- Underside of a pool robot's turning jet head. It closes the head and its nozzle from below, and stops the head after half a turn.
- Datum: the turning axis, and the fixed deck under the head at height 0.
- Head cover, clear PC: its wall, radius 56.3 to 58.3, seats at height 4.5. The nozzle's mouth is 85 mm from the axis and 37 mm wide outside.
- Fixed deck: flat out to radius 57.5. Past its edge stand twelve fixed domes, which rise to height 0.1 at radius 61 and to 1.5 at radius 70. The deck bears a round rib, radius 51.7 to 53.2, 1.8 mm high. Two stops reach from radius 44.7 to 48, up to height 4.5. Their end faces lie 3 mm from the head's centre plane, half a turn apart.
- The head can lift by 0.4 mm, and does so under the jet's pressure. Leakage under it costs thrust, but friction would keep it from turning.
- Turning torque: about 0.03 N·m.
- Sandy, chlorinated water. 50,000 a year.

Thrust wants a tight gap and turning wants no contact, so the ring seals by a labyrinth.

- It is a downward channel from radius 49 to 61, with a 2 mm web and two 2 mm legs. The deck's rib stands inside it, 0.7 mm from the inner leg and from the web. The inner leg clears the deck by 0.8 mm. The outer leg hangs 1.5 mm outside the deck's edge, and clears the domes by 0.7 mm. These are the gaps at rest: the jet lifts the head by 0.4 mm, which leaves 1.2 mm under the inner leg and 1.1 mm over the rib. Water must turn several corners, and nothing rubs.
- The web runs out as a flat tongue to 85 mm and forms the nozzle's floor, slightly wider than the nozzle. At rest it clears the domes by 1 mm.
- On top, a rib from radius 54.3 to 56.1 centres the cover's wall with 0.2 mm to spare. It is left out at the nozzle, where it would stand in the jet.
- Clear PC matches the cover, so the two are solvent-welded.
- A lug 6 mm wide reaches in to radius 45 and meets the stops. With 0.03 N·m at about 46 mm it bears 0.65 N.
- All of it draws up and down, in a mould without slides.

The part in build123d (millimetres):

```python
"""Head ring. z counts from the pool's floor: the deck, height 0 in the brief, lies at z = 151.5. The nozzle points to -y."""

import math
from functools import cache
from build123d import *

ADD = Mode.ADD
THIN = 2.0
DECK_Z = 151.5
HEAD_GAP = 0.8
FLANGE_R = 61
HEAD_FOOT_Z = 156
MOUTH_Y = -85
MOUTH_HALF = 18.5
RING_BORE_R = 49
STOP_R = 45
STOP_HALF = 3


def tan(degrees):
    return math.tan(math.radians(degrees))


def around(angles, r=0.0):
    """Places on a circle, each with its x pointing outward."""
    return Locations(*(Rot(0, 0, a) * Pos(r, 0) for a in angles))


def outline(points):
    """A face through corners (u, v) or (u, v, radius)."""
    stops = []
    for k, corner in enumerate(points):
        p, radius = Vector(*corner[:2]), corner[2] if len(corner) > 2 else 0
        if radius <= 0:
            stops.append((p, None, p))
            continue
        a, b = ((Vector(*q[:2]) - p).normalized() for q in (points[k - 1], points[(k + 1) % len(points)]))
        half = math.radians(a.get_angle(b)) / 2
        reach = radius / math.tan(half)
        stops.append((p + a * reach, p + (a + b).normalized() * (radius / math.sin(half) - radius), p + b * reach))
    edges = []
    for (start, middle, end), following in zip(stops, stops[1:] + stops[:1]):
        edges += [Edge.make_three_point_arc(start, middle, end)] if middle else []
        edges.append(Edge.make_line(end, following[0]))
    return Face(Wire(edges))


class Turned(BasePartObject):
    """A profile of (r, z) revolved about z; a part turn lies evenly about +x."""

    def __init__(self, profile, arc=360, mode=ADD):
        solid = Solid.revolve(Plane.XZ * outline(profile), arc, Axis.Z)
        super().__init__(solid.rotate(Axis.Z, -arc / 2 if arc < 360 else 7), mode=mode)


class Rib(BasePartObject):
    """A block or pocket with these sides at z0, drafted toward z1."""

    def __init__(self, x0, x1, y0, y1, z0, z1, draft=1.0, corner=0.0, mode=ADD):
        def section(z, s):
            r = corner and corner - s
            return Pos(0, 0, z) * outline([(x0 + s, y0 + s, r), (x1 - s, y0 + s, r), (x1 - s, y1 - s, r), (x0 + s, y1 - s, r)]).outer_wire()

        super().__init__(Solid.make_loft([section(z0, 0), section(z1, abs(z1 - z0) * tan(draft))], ruled=True), mode=mode)


@cache
def make_head_ring():
    foot, sill = DECK_Z + HEAD_GAP, HEAD_FOOT_Z - THIN
    with BuildPart() as ring:
        Turned([(RING_BORE_R, foot), (RING_BORE_R + THIN, foot), (RING_BORE_R + THIN + 0.1, sill), (FLANGE_R - THIN - 0.1, sill), (FLANGE_R - THIN, foot), (FLANGE_R, foot), (FLANGE_R, HEAD_FOOT_Z, 1), (RING_BORE_R + 0.1, HEAD_FOOT_Z)])
        with BuildSketch(Plane.XY.offset(sill)):
            Polygon((-MOUTH_HALF - 0.6, MOUTH_Y), (MOUTH_HALF + 0.6, MOUTH_Y), (MOUTH_HALF + 4.3, -50), (-MOUTH_HALF - 4.3, -50), align=None)
        extrude(amount=THIN)  # floor of the nozzle
        with around([90]):
            Turned([(54.3, HEAD_FOOT_Z - 1), (56.1, HEAD_FOOT_Z - 1), (56.1, HEAD_FOOT_Z + 1.5), (54.3, HEAD_FOOT_Z + 1.5)], 296)  # tongue for the weld
        Rib(-STOP_HALF, STOP_HALF, STOP_R, RING_BORE_R + 1, foot + 0.7, HEAD_FOOT_Z, 0)  # meets the stops
    return ring.part


result = make_head_ring()
```
